A valve plug is pushed down through a barrel and has to be kept from coming out again. Design the piece that holds its tail.

Take the barrel's flat lower rim as zero and measure downwards. The rim is 15.8 mm across with a 10 mm bore. The 10.1 mm PTFE tail has a groove of 8.3 mm diameter from 1.1 to 2.7 mm, then a lip of 9.9 mm diameter down to 4.7 mm. The lip's last 1.1 mm tapers to 8.4 mm. Its upper face is square.

The piece goes on from below by a straight push, and comes off for cleaning. It must hold when the user pulls the plug up with 50 N, yet leave about 0.2 mm of end play so that it doesn't brake the plug. It stays dry, among acid fumes, with no metal allowed. Quantity: 5,000 a year.

The piece has to stretch over a 9.9 mm lip and close behind it. PVDF is springy enough and resists acid fumes, and a moulded ring needs no further work.

A bead of 8.5 mm bore catches 0.7 mm a side behind the lip. A 1.2 mm split and five notches part it into six teeth, so the rim opens instead of stretching. Peak strain while it passes the lip is estimated at 4 to 6%, to be tested.

At 50 N each tooth carries 8.3 N, 2 mm from its root: about 11 MPa over the smallest section, 6.3 × 1.2 mm.

The bead lies midway in the 3.8 mm height, between two equal recesses of 13.2 mm that clear the lip. The ring therefore fits either way up. With the bead resting on the lip, the ring's top face lies 0.2 mm under the rim. Both recesses open outwards with draft, so nothing is undercut.

CAD program (CadQuery, mm):

```python
"""Retaining ring. About its middle; the bead lies midway between two recesses, so it snaps behind the plug's lip either way up."""

import math

import cadquery as cq

DRAFT = 1
EDGE = 0.3
CORNER_R = 0.2  # inside corners of the recesses
GROOVE_D = 8.3
RING_D, RING_H = 15.8, 3.8
BEAD_PLAY = 0.2
BEAD_H = 1.2
RECESS_D, TEETH, NOTCH_W = 13.2, 6, 1.2
RECESS_H = (RING_H - BEAD_H) / 2
BEAD_D = GROOVE_D + BEAD_PLAY


def ring_recess():
    """The recess above the bead; its mirror image below takes the plug's lip."""
    return (
        cq.Workplane("XY", origin=(0, 0, BEAD_H / 2))
        .circle(RECESS_D / 2)
        .extrude(RECESS_H, taper=-DRAFT)
        .faces("<Z")
        .edges()
        .fillet(CORNER_R)
    )


recess = ring_recess()
draft_run = RING_H * math.tan(math.radians(DRAFT))
ring = (
    cq.Workplane("XZ")
    .polyline(
        [
            (0, -RING_H / 2),
            (RING_D / 2 - draft_run, -RING_H / 2),
            (RING_D / 2, RING_H / 2),
            (0, RING_H / 2),
        ]
    )
    .close()
    .revolve(360, (0, 0), (0, 1))
    .faces("<Z")
    .edges()
    .fillet(EDGE)
    .cut(recess)
    .cut(recess.mirror("XY"))
)

# Notches part the bead into teeth and the rim is split, so that it spreads over the lip
bore = cq.Workplane("XY").circle(BEAD_D / 2).extrude(BEAD_H, both=True)
notches = (
    cq.Workplane("XY")
    .polarArray(BEAD_D / 2, 0, 360, TEETH)
    .slot2D(RECESS_D - BEAD_D - 2 * EDGE, NOTCH_W)
    .extrude(BEAD_H, both=True)
)
split = (
    cq.Workplane("YZ")
    .polyline(
        [
            (-NOTCH_W / 2 - draft_run, -RING_H / 2),
            (NOTCH_W / 2 + draft_run, -RING_H / 2),
            (NOTCH_W / 2, RING_H / 2),
            (-NOTCH_W / 2, RING_H / 2),
        ]
    )
    .close()
    .extrude(RING_D)
)

result = ring.cut(bore).cut(notches).cut(split)
```
